Design the pinion that drives one end of a gantry's bridge along a fixed rack. Take the truck's face that seats the bearing housing as z = 0, positive away from the rack.

The rack has module 3, straight 20° teeth, and its pitch line is 30 mm from the shaft's axis. It is 17 mm wide, from z = -24.7 to -41.7, where a steel strip stands behind it. The truck may float 1.5 mm along z either way. Two bearings, 30 × 55 × 13 mm, begin at -15.2 and 28, with a 30.2 mm spacer between. A DIN 471 ring, 30 × 1.5, follows at 41. A clamp coupling with a 30 mm bore, 35 mm long, begins at 46; its key is 8 × 7 × 28.

The unit enters through a 72 mm opening. One pinion may take 3.5 kN at 2.5 m/s, lubricated by oil. Annual need: 160.

A pitch radius of 30 mm at module 3 means 20 teeth. Their tip diameter is 66 mm, so the pinion passes the 72 mm opening. Teeth and shaft are one piece, which avoids a keyed joint beside the load.

The teeth are 20 mm wide and end at z = -39.2. That leaves 2.5 mm to the strip, and still 1 mm at the end of the float. At the other end 13 mm of the rack's width stays engaged. Tooth bending is then about 3,500 / (13 × 3 × 0.32) = 280 MPa, which calls for case-hardened 16MnCr5.

A 38 mm shoulder locates the first bearing. The 30.01 mm seat gives both bearings a light press fit, and a groove takes the ring. The last 34 mm is 29.98 mm, so the coupling slides on over its key.

The blank is turned, then hobbed and hardened. The seats are ground; the flanks are not.

The model, in CadQuery:

```python
"""Truck pinion."""

import math
import cadquery as cq

SPAN = 3600
TUBE = 228.6
HALF = TUBE / 2
BRIDGE_L = 3240
MODULE, PINION_TEETH, PINION_W, BACKLASH = 3, 20, 20, 0.1  # straight teeth
PINION_R = MODULE * PINION_TEETH / 2
STRIP_T = 16
FLOAT = 1.5  # each way, of the left truck across its rail
BALL_FIT = 0.01
SLIP = 0.02
TRUCK_RACK = SPAN / 2 - HALF - STRIP_T - BRIDGE_L / 2  # the rack's back
STUB = 30
HUB_L = 35
CIRCLIPS = {12: (11.5, 1), 15: (14.3, 1), 17: (16.2, 1), 25: (23.9, 1.2), 30: (28.6, 1.5)}  # DIN 471, by shaft: groove diameter, thickness


def gear_outline(plane, module, teeth):
    """Involute teeth of 20 degrees, seen along the axis, with a tooth on +x."""
    pitch_r, pressure = module * teeth / 2, math.radians(20)
    base, root, tip = pitch_r * math.cos(pressure), pitch_r - 1.25 * module, pitch_r + module
    involute = lambda a: math.tan(a) - a
    half = lambda r: math.pi / 2 / teeth - BACKLASH / 2 / pitch_r + involute(pressure) - involute(math.acos(min(base / r, 1)))
    at = lambda r, a: (r * math.cos(a), r * math.sin(a))
    low = max(base, root)
    flank = [low + (tip - low) * f for f in (0, 0.1, 0.3, 0.6, 1)]
    step = 2 * math.pi / teeth
    start = low if root > base else root
    outline = plane.moveTo(*at(start, -half(low)))
    for k in range(teeth):
        a = k * step
        if base > root:
            outline = outline.lineTo(*at(low, a - half(low)))
        outline = (
            outline
            .spline([at(r, a - half(r)) for r in flank[1:]], includeCurrent=True)
            .threePointArc(at(tip, a), at(tip, a + half(tip)))
            .spline([at(r, a + half(r)) for r in flank[-2::-1]], includeCurrent=True)
        )
        if base > root:
            outline = outline.lineTo(*at(root, a + half(low)))
        outline = outline.threePointArc(at(root, a + step / 2), at(root, a + step - half(low)))
    return outline.close()


HOUSING_SEAT = 8
PINION_BEARING = (30, 55, 13)
STUB_D = STUB - SLIP
COLLAR_D, COLLAR_L = 38, 4
CHAMFER = 0.5
HUB_KEY_L, KEY_W, KEY_DEPTH = 28, 8, 4  # DIN 6885
HUB_GRIP = HUB_L - 1
X_PINION_AT = HOUSING_SEAT - (TRUCK_RACK - FLOAT - 1 - PINION_W / 2)  # 1 clear of the hold-down strip at the end of the float
X_BEARING_AT = (X_PINION_AT + PINION_W / 2 + COLLAR_L, 28)
X_CLIP_AT = X_BEARING_AT[1] + PINION_BEARING[2]
X_HUB_AT = X_CLIP_AT + 5
X_END = X_HUB_AT + HUB_GRIP

gear = gear_outline(
    cq.Workplane("XY", origin=(0, 0, X_PINION_AT - PINION_W / 2)), MODULE, PINION_TEETH
).extrude(PINION_W)

collar_r, seat_r, stub_r = COLLAR_D / 2, (STUB + BALL_FIT) / 2, STUB_D / 2
groove_r, groove_w = CIRCLIPS[STUB][0] / 2, CIRCLIPS[STUB][1] + 0.1
shaft = (
    cq.Workplane("XZ")
    .polyline([
        (0, X_PINION_AT),
        (collar_r, X_PINION_AT),
        (collar_r, X_BEARING_AT[0] - CHAMFER),
        (collar_r - CHAMFER, X_BEARING_AT[0]),
        (seat_r, X_BEARING_AT[0]),
        (seat_r, X_CLIP_AT),
        (groove_r, X_CLIP_AT),
        (groove_r, X_CLIP_AT + groove_w),
        (seat_r, X_CLIP_AT + groove_w),
        (seat_r, X_HUB_AT),
        (stub_r, X_HUB_AT),
        (stub_r, X_END - CHAMFER),
        (stub_r - CHAMFER, X_END),
        (0, X_END),
    ])
    .close()
    .revolve(360, (0, 0), (0, 1))
)

# keyseat on the +x side of the shaft
keyseat = (
    cq.Workplane(cq.Plane(
        origin=(STUB / 2 - KEY_DEPTH, 0, X_HUB_AT + HUB_GRIP / 2), xDir=(0, 0, 1), normal=(1, 0, 0)
    ))
    .slot2D(HUB_KEY_L, KEY_W)
    .extrude(KEY_DEPTH + 1)
)

result = gear.union(shaft).cut(keyseat)
```
